- Lower shell of a toy robot's controller: carries the circuit board and lets the plugs in. 40,000 a year.
- Datum: centre line, front face, joint with the upper shell. x to the rear, depths below the joint.
- Upper shell: 106.8 × 103.8 mm, corners of 6 mm. Its four screw bosses, for 2 × 12 mm tapping screws, end on the board at x = 18.9 and 86.9, y = ±36.
- Board: underside at 3.6 mm, edges at y = ±48.5.
- Sockets: four a side at x = 38.9, 48.9, 58.9 and 68.9, up to 7.5 mm wide, hanging 4.8 mm under the board.
- Rear: USB socket at y = 24 and a 2 mm lamp at y = 32.6, both 5 mm deep; two kit pins that hold the battery at y = ±4, 4.5 mm deep, seated 0.8 mm inside the rear face, barbs opening behind 7.0 mm of wall from there.
- Frame blocks at 45° cut the lower front edge back by 3 mm.
- Leads pass below: stay within 20.5 mm.
- Indoor; plugged and unplugged by children.

This is a tray with its openings on three sides, so I choose ABS, injection moulded and parted at the joint, with one slide each for left, right and rear. Walls are 1.8 mm and the tray is 20 mm deep, which leaves the leads their gap.

Four hollow posts rise from the floor to the board's underside. Screws go up through them and the board into the upper shell, so four screws clamp all three and no head shows above.

Each socket gets its own window, 7.8 × 5.4 mm at the outer face and slightly narrower inside, which lets the slide out. The bars between windows keep the side wall in one piece.

The battery's pins need 7 mm of wall, so a block stands behind the rear face, hollowed from below to keep its sections thin. The lower front edge is bevelled by 3 mm to sit on the frame's blocks, and the wall follows it inside. Four ribs reach 1.5 mm above the joint to locate the upper shell.

CAD program (build123d, mm):

```python
"""Controller bottom. x = 0 lies 14.9 behind the front face, z = 0 lies 8 above the joint."""

import math
from build123d import *

GRID = 8
HOLE = 4.9
SINK_D, SINK = 6.2, 0.8  # counterbore that takes a pin's collar or barb
GRIP = 7.0  # wall behind which a barb catches
DRAFT = 0.6
WALL = 1.4
X, Y, Z = Vector(1, 0, 0), Vector(0, 1, 0), Vector(0, 0, 1)
ADD, CUT = Mode.ADD, Mode.SUBTRACT
ALONG_X = Plane((0, 0, 0), x_dir=Y, z_dir=X)  # (y, z)
ALONG_Y = Plane((0, 0, 0), x_dir=Z, z_dir=Y)  # (z, x)


def rect(x0, x1, y0, y1, r=0):
    with BuildSketch() as outline:
        with Locations(((x0 + x1) / 2, (y0 + y1) / 2)):
            RectangleRounded(abs(x1 - x0), abs(y1 - y0), r) if r else Rectangle(abs(x1 - x0), abs(y1 - y0))
    return outline.faces()


def discs(d, *centres):
    with BuildSketch() as outline:
        with Locations(*(centres or [(0, 0)])):
            Circle(d / 2)
    return outline.faces()


def poly(*corners, r=0):
    with BuildSketch() as outline:
        with BuildLine():
            FilletPolyline(*corners, radius=r, close=True) if r else Polyline(*corners, close=True)
        make_face()
    return outline.faces()


def prisms(outline, start, end, plane=Plane.XY, draft=DRAFT):
    """The outline from start to end along the plane's normal, narrowing toward end by the draft."""
    solids = []
    for face in outline:
        face = face if face.normal_at().Z > 0 else -face
        solid = Solid.extrude_taper(face, Z * abs(end - start), draft) if draft else Solid.extrude(face, Z * abs(end - start))
        grows_up = solid.center().Z > 0
        solids.append(plane.offset(start).location * (solid if grows_up == (end > start) else solid.mirror(Plane.XY)))
    return solids


def pad(outline, start, end, plane=Plane.XY, draft=DRAFT, mode=ADD):
    add(prisms(outline, start, end, plane, draft), mode=mode)


def pocket(outline, start, end, plane=Plane.XY, draft=DRAFT):
    add(prisms(outline, start, end, plane, draft), mode=CUT)


def cones(d, centres, start, end, plane=Plane.XY):
    """Round cores from start to end, where they are d across; they widen toward start by the draft."""
    deep, way = abs(end - start), math.copysign(1, end - start)
    core = Solid.make_cone(d / 2 + deep * math.tan(math.radians(DRAFT)), d / 2, deep)
    return [plane.location * Plane((*centre, start), x_dir=(1, 1, 0), z_dir=Z * way).location * core for centre in centres]


def bore(d, centres, start, end, plane=Plane.XY):
    if centres:
        add(cones(d, centres, start, end, plane), mode=CUT)


def side_holes(centres, face, way, plane, deep=GRIP + 0.4):
    """Holes for the kit's pins from one face (way: 1 or -1 along the plane's normal); the barb catches behind the wall."""
    bore(HOLE - 0.04, centres, face - way * 0.3, face + way * deep, plane)
    bore(SINK_D, centres, face - way * 0.3, face + way * SINK, plane)


SCREW_CLEAR = 2.2
SCREW_SINK = 4.2


def screw_wells(centres, face, seat, end, wall=1.1):
    """Bosses on the inside of a face; a screw's head goes down each to its seat, its shank on through end."""
    way = math.copysign(1, end - face)
    pad(discs(SCREW_SINK + 2 * wall + abs(end - face) * 0.03, *centres), face + way, end)
    bore(SCREW_SINK, centres, face - way * 0.1, seat)
    bore(SCREW_CLEAR, centres, seat - way * 0.1, end + way * 0.1)


CASE_FRONT, CASE_REAR, CASE_SIDE, CASE_R, CASE_WALL = -14.9, 91.9, 51.9, 6, 1.8
CASE_BOTTOM = -28
CASE_JOINT = -8
CASE_SEAM = -4.4
CASE_BEVEL = 3  # rests on the frame's blocks
CASE_SCREWS, CASE_SCREW_SEAT = [(x, y) for x in (4, 72) for y in (-36, 36)], -14
MAIN_BOARD_TOP = -10
MAIN_BOARD = 1.6
PORT_X = (24, 34, 44, 54)
PORT_Z = -13.9
PORT_HALF = (3.9, 2.7)
USB_Y = 24
USB_Z = -13
USB_HALF = (6, 4)
LAMP, LAMP_D = (USB_Y + 8.6, USB_Z), 2
TAB_HOLES = [(s * GRID / 2, -12.5) for s in (1, -1)]
TAB_SUNK = 0.8


def case_outline(inset=0.0):
    return rect(CASE_FRONT + inset, CASE_REAR - inset, inset - CASE_SIDE, CASE_SIDE - inset, CASE_R - inset)


def case_seams(face):
    """A shallow groove up each side, from that face of a shell to the joint."""
    for s in (1, -1):
        pocket(rect(CASE_SEAM - 0.5, CASE_SEAM + 0.5, s * (CASE_SIDE - 0.5), s * (CASE_SIDE + 1)), face, CASE_JOINT)


def port_windows(s):
    holes = [face for x in PORT_X for face in rect(PORT_Z - PORT_HALF[1], PORT_Z + PORT_HALF[1], x - PORT_HALF[0], x + PORT_HALF[0])]
    return prisms(holes, s * (CASE_SIDE + 0.1), s * (CASE_SIDE - 3), ALONG_Y)


def usb_window():
    return prisms(rect(USB_Y - USB_HALF[0], USB_Y + USB_HALF[0], USB_Z - USB_HALF[1], USB_Z + USB_HALF[1], 1.5), CASE_REAR + 0.1, CASE_REAR - 3, ALONG_X)


floor, block = CASE_BOTTOM + CASE_WALL, CASE_REAR - TAB_SUNK - GRIP
bevel = lambda inset: poly((CASE_BOTTOM - 1, CASE_FRONT - 1), (CASE_BOTTOM + CASE_BEVEL + inset + 1, CASE_FRONT - 1), (CASE_BOTTOM - 1, CASE_FRONT + CASE_BEVEL + inset + 1))
with BuildPart() as piece:
    pad(case_outline(), CASE_JOINT, CASE_BOTTOM)
    fillet(piece.edges().group_by(Axis.Z)[0], 0.8)
    case_seams(CASE_BOTTOM)
    pocket(bevel(0), -60, 60, ALONG_Y, draft=0)
    with BuildPart(mode=CUT):
        pad(case_outline(CASE_WALL), CASE_JOINT, floor)
        pocket(bevel(CASE_WALL * math.sqrt(2)), -60, 60, ALONG_Y, draft=0)
    for s in (1, -1):  # ribs whose ends locate the top shell
        for x in (12, 66):
            pad(rect(x - 0.7, x + 0.7, s * (CASE_SIDE - 3.1), s * (CASE_SIDE - 0.8)), floor, CASE_JOINT)
            pad(rect(x - 0.5, x + 0.5, s * (CASE_SIDE - 2.9), s * (CASE_SIDE - CASE_WALL - 0.05)), CASE_JOINT, CASE_JOINT + 1.5)
    screw_wells(CASE_SCREWS, CASE_BOTTOM, CASE_SCREW_SEAT, MAIN_BOARD_TOP - MAIN_BOARD)
    pad(rect(block, CASE_REAR - 1, -8, 8), floor, CASE_JOINT - 0.4)
    pocket(rect(block + WALL, CASE_REAR - CASE_WALL, -6.4, 6.4), CASE_BOTTOM, TAB_HOLES[0][1] - 4)
    side_holes(TAB_HOLES, CASE_REAR - TAB_SUNK, -1, ALONG_X)
    bore(SINK_D, TAB_HOLES, CASE_REAR + 0.1, CASE_REAR - TAB_SUNK, ALONG_X)
    bore(LAMP_D, [LAMP], CASE_REAR + 0.1, CASE_REAR - CASE_WALL - 0.6, ALONG_X)
    add(usb_window() + port_windows(1) + port_windows(-1), mode=CUT)

result = piece.part
```
